Inside a nodding robot head, this is the skeleton. Datum: midpoint of the nod axis; x across, v up, z forward, mm.
- Left: the nod joint's block, 40 deep in z, bears on an inner face at x 104. M4 screws at v −15, 35, z ±15; its shaft needs a 25 mm hole on the axis.
- Right: a clip bearing for 2 mm sheet needs a 20 mm hole on the axis, at x −104.
- The front shell's bosses end at z 31: 2.9 mm screws at x ±86, v 72, 222.
- Display driver, behind: M3 at x ±40, v 125, 175. Camera, ahead: M3 at x ±44, v 260. A ribbon passes near v 61, and the camera's cable near x 20, v 204.
- The shell leaves x ±117, v up to 274, with corners rounded at 45, and a 52 radius below the axis. Its own screw posts, up to 12 across, stand in that room at x ±78, v 253 and x ±58, v −36. The display's back is at z 41.
- Load: 60 N on the head, up to v 277, from any side.
- Light, as a small servo lifts it. 600 a year.

Two side pivots and a front face to screw things to make a channel. I laser-cut it from 2 mm 5052 aluminium and bend two flanges backward; the clip bearing wants 2 mm sheet anyway, and no tool is needed.

The front plate's face is at z 31, where it meets the shell's bosses and stays 10 mm behind the display. The flanges' inner faces are 208 mm apart. They run from v −24 to 234, past the shell's upper screws, so the plate can't fold between shell and pivot.

Round the axis the flanges are 50 mm deep to carry the joint's block. Higher up they taper to 20 mm. A push of 60 N from the front or back at the top makes 60 × 107 = 6,400 Nmm at v 170. Even if one flange took it alone with 20 mm of depth, that is 48 MPa, a quarter of the alloy's typical yield.

Two windows lighten the plate. The lower one passes the ribbon, and the upper one the camera's cable.

The part in FreeCAD (millimetres):

```python
"""Head bracket. A channel whose flanges run from the pitch axis up past the shell's screws. The joint's block is screwed to the left one, and the bush sits in the right."""

import math
import FreeCAD as App
import Part
from FreeCAD import Vector

X, Y, Z = Vector(1, 0, 0), Vector(0, 1, 0), Vector(0, 0, 1)
SIDES = (1, -1)  # left, right
CLEAR = {3: 3.4, 4: 4.5, 5: 5.5, 6: 6.6}  # clearance holes, ISO 273
CAMERA_UP = 262
HEAD_PLATE = 31  # the plate's front face, ahead of the nod axis
BRACKET_FIX = [(s * 86, v) for s in SIDES for v in (72, 222)]
PIVOT_D = 18
HEAD_CHEEK, CHEEK_ENDS, CHEEK_DEEP, CHEEK_KNEE = 104, (-24, 234), (50, 20), (50, 170)  # the head bracket's flanges: inner face; bottom and top; depth at each, and where the taper starts and ends
FRAME_T = 2
GEARBOX_FIX = [(x, y) for x in (-35, 15) for y in (-15, 15)]
JOINT_WAY = 25


def drill(points, way, d, depth):
    """Cylinders to cut holes with, from each point along way."""
    return [Part.makeCylinder(d / 2, depth, Vector(*p), way) for p in points]


def rounded_face(corners):
    """A face from corners (x, y) or (x, y, radius)."""
    points = [Vector(c[0], c[1], 0) for c in corners]
    parts = []
    for i, corner in enumerate(corners):
        p = points[i]
        start, arc, end = p, None, p
        if len(corner) > 2:
            r = corner[2]
            u = (points[i - 1] - p).normalize()
            v = (points[(i + 1) % len(points)] - p).normalize()
            angle = u.getAngle(v) / 2
            start = p + u * (r / math.tan(angle))
            end = p + v * (r / math.tan(angle))
            middle = p + (u + v).normalize() * (r / math.sin(angle) - r)
            arc = Part.Arc(start, middle, end).toShape()
        parts.append((start, arc, end))
    edges, last = [], parts[-1][2]
    for start, arc, end in parts:
        edges.append(Part.LineSegment(last, start).toShape())
        if arc:
            edges.append(arc)
        last = end
    return Part.Face(Part.Wire(edges))


def fold(s, a, b, z, t):
    """Bends the plate back at x = s * half, from y = a to b, at inside radius t. The plate's back face is at z."""
    x = s * half
    face = Part.Face(Part.makePolygon([Vector(x, a, z), Vector(x, b, z), Vector(x, b, z + t), Vector(x, a, z + t), Vector(x, a, z)]))
    return face.revolve(Vector(x, 0, z - t), Y * s, 90)


def cut_out(places, w, h, r, z, depth):
    """Windows with round corners, depth to each side of z."""
    face = rounded_face([(-w / 2, -h / 2, r), (w / 2, -h / 2, r), (w / 2, h / 2, r), (-w / 2, h / 2, r)])
    return [face.translated(Vector(x, y, z - depth)).extrude(Z * (2 * depth)) for x, y in places]


FACE_DRIVER_UP = 150
FACE_DRIVER_FIX = [(s * 40, FACE_DRIVER_UP + t * 25) for s in SIDES for t in (-1, 1)]
FACE_CAMERA_FIX = [(s * 44, CAMERA_UP - 2) for s in SIDES]

t, plate, half, top = FRAME_T, HEAD_PLATE - FRAME_T, HEAD_CHEEK - FRAME_T, CAMERA_UP + 6
(low, high), (deep, shallow), (knee, neck) = CHEEK_ENDS, CHEEK_DEEP, CHEEK_KNEE
root = plate - t  # where the bends end and the flanges start
left = [(half, low), (half, high), (half - 8, high), (60, high + 6, 4), (60, top, 4)]
flange = [(low, root), (high, root), (high, root - shallow, 6), (neck, root - shallow, 30), (knee, root - deep, 30), (low, root - deep, 6)]

outline = rounded_face(left + [(-x, *rest) for x, *rest in left[::-1]])
bracket = outline.translated(Z * plate).extrude(Z * t)
sides = []
for s in SIDES:
    sides.append(fold(s, low, high, plate, t))
    side = rounded_face(flange)
    side.Placement = App.Placement(Vector(s * HEAD_CHEEK, 0, 0), App.Rotation(Vector(1, 1, 1), 120))  # x along y, y along z
    sides.append(side.extrude(X * (s * t)))
bracket = bracket.fuse(sides).removeSplitter()

# the geared joint: one hole for the shaft, and four for the block's screws
holes = drill([(HEAD_CHEEK, 0, 0)], X, JOINT_WAY, t)
holes += drill([(HEAD_CHEEK, -x, -y) for x, y in GEARBOX_FIX], X, CLEAR[4], t)
holes += drill([(-HEAD_CHEEK, 0, 0)], X * -1, PIVOT_D + 2, t)
holes += drill([(x, y, HEAD_PLATE) for x, y in BRACKET_FIX + FACE_DRIVER_FIX + FACE_CAMERA_FIX], Z * -1, CLEAR[3], t)
holes += cut_out([(0, 61)], 90, 70, 10, plate, 4)  # the panel's ribbon
holes += cut_out([(0, 216)], 100, 44, 10, plate, 4)
bracket = bracket.cut(holes).removeSplitter()

result = bracket
Part.show(result)
```
